Queue slips leave a reception robot through its waist panel. This part fills the panel's opening round the paper path, and carries a contactless card reader behind the panel. It is in full view.

Measured from the middle of the paper path at the panel's outer face:
- Panel: ABS, 4 mm thick, almost flat, with an opening 67 × 15 mm, corners 3.5 mm.
- Paper: 58 mm wide; the printer's face is 10.7 mm behind the datum and its top 34 mm above.
- Reader: 60 × 40 × 5 mm, self-adhesive, centred 60 mm above; it must read through panel and part.
- Room behind the panel: 38 mm to the left, 86 mm upward.
- Fingers pull the slip; nothing should catch its edge.
- No fastener may show. 200 a year.

Fine edges round a 3 mm slot are in plain sight, so I choose resin printing and paint; 200 a year would not repay a mould.

A plate 72 × 100 mm and 5 mm thick is glued behind the panel, and its front follows the panel's curve. From it a 66.4 × 14.4 mm nose fills the opening with 0.3 mm all round. Its end is flat: flush in the middle, and 0.3 mm proud at both sides, where the panel curves back.

The slot is 62 × 3 mm, 4 mm wider than the paper. At the back it flares to 6 mm high, to catch a slip that leaves the printer a little high or low. The back lies 9 mm behind the panel's face, so the printer stays 1.7 mm clear. A hood 60 mm wide stands 3 mm out above the slot, and a short lip 2 mm out below.

The plate reaches 83 mm up to carry the reader above the printer. The reader looks through 9 mm of plastic, with no metal in between.

The part in FreeCAD (millimetres):

```python
"""Slot insert. Fills the panel's window round the paper slot, with a hood above and a lip below; its back carries the contactless reader.
Drawn where it sits in the robot: z is the height over the floor and -y points forward, so the middle of the paper path at the panel's outer face is (0, -158, 825)."""

import math
import FreeCAD as App
import Part
from FreeCAD import Vector

WALL = 4  # the panel's thickness
DRAFT = 3
FRONT_ROWS = [(700, 168, 158, 3.2), (930, 168, 158, 3.2)]
WINDOW_R = 3.5
SLOT_Z, SLOT_W, SLOT_H = 825, 62, 3  # for 58 mm paper
SLOT_WINDOW = (67, 15)
INSERT_PLATE = ((-36, 36), (808, 908))
INSERT_BACK_Y = -149
sin, cos, tan = (lambda degrees, f=f: f(math.radians(degrees)) for f in (math.sin, math.cos, math.tan))


def span(pair):
    return pair[1] - pair[0]


def block(x, y, z):
    """A box between three pairs of limits."""
    return Part.makeBox(span(x), span(y), span(z), Vector(x[0], y[0], z[0]))


def about(centre, size):
    return [(c - s / 2, c + s / 2) for c, s in zip(centre, size)]


def prism(points, half_width):
    """A polygon through (y, z), extruded to both sides of the middle."""
    corners = [Vector(-half_width, y, z) for y, z in points]
    return Part.Face(Part.makePolygon(corners + corners[:1])).extrude(Vector(2 * half_width, 0, 0))


def oval_radius(angle, fullness):
    """Radius of the unit superellipse; open below, its flanks run straight on."""
    return (abs(cos(angle)) ** fullness + max(sin(angle), 0) ** fullness) ** (-1 / fullness)


def point(row, angle):
    z, a, b, fullness = row
    r = oval_radius(angle, fullness)
    x, y = r * cos(angle), r * sin(angle)
    return Vector(-x * (a - tan(DRAFT) * b * y * (1 - y)), -b * y, z)


def normal(row, angle):
    return (point(row, angle + 0.1) - point(row, angle - 0.1)).cross(Vector(0, 0, 1)).normalize()


def section(row, inset):
    points = [point(row, a) - normal(row, a) * inset for a in range(-10, 191, 10)]
    curve = Part.BSplineCurve()
    curve.interpolate(Points=points, Parameters=[float(k) for k in range(len(points))])
    return Part.Wire([curve.toShape(), Part.LineSegment(points[-1], points[0]).toShape()])


def window(x, y, z, radius=WINDOW_R):
    """A block with rounded corners, seen from the front."""
    body = block(x, y, z)
    return body.makeFillet(radius, [e for e in body.Edges if e.BoundBox.YLength > span(y) / 2])


face, (width, high) = -FRONT_ROWS[-1][2], [s - 0.6 for s in SLOT_WINDOW]

front = Part.makeLoft([section(row, WALL) for row in FRONT_ROWS], True, True)
solid = block(INSERT_PLATE[0], (face, INSERT_BACK_Y), INSERT_PLATE[1]).common(front)

window_x, window_z = about((0, SLOT_Z), (width, high))
solid = solid.fuse(window(window_x, (face, INSERT_BACK_Y), window_z)).removeSplitter()

hood = prism([(face, SLOT_Z + SLOT_H / 2), (face - 3, SLOT_Z + SLOT_H / 2), (face - 3, SLOT_Z + SLOT_H), (face, SLOT_Z + 2 * SLOT_H)], SLOT_W / 2 - 1)
lip = block((-8, 8), (face - 2, face), (SLOT_Z - 1.5 * SLOT_H, SLOT_Z - SLOT_H / 2))
solid = solid.fuse(hood).fuse(lip).removeSplitter()

slot = block((-SLOT_W / 2, SLOT_W / 2), (face, INSERT_BACK_Y), (SLOT_Z - SLOT_H / 2, SLOT_Z + SLOT_H / 2))
# a funnel leads the paper in
funnel = prism([(INSERT_BACK_Y - 6, SLOT_Z), (INSERT_BACK_Y, SLOT_Z - SLOT_H), (INSERT_BACK_Y, SLOT_Z + SLOT_H)], SLOT_W / 2)
solid = solid.cut(slot).cut(funnel)

result = solid.removeSplitter()
Part.show(result)
```
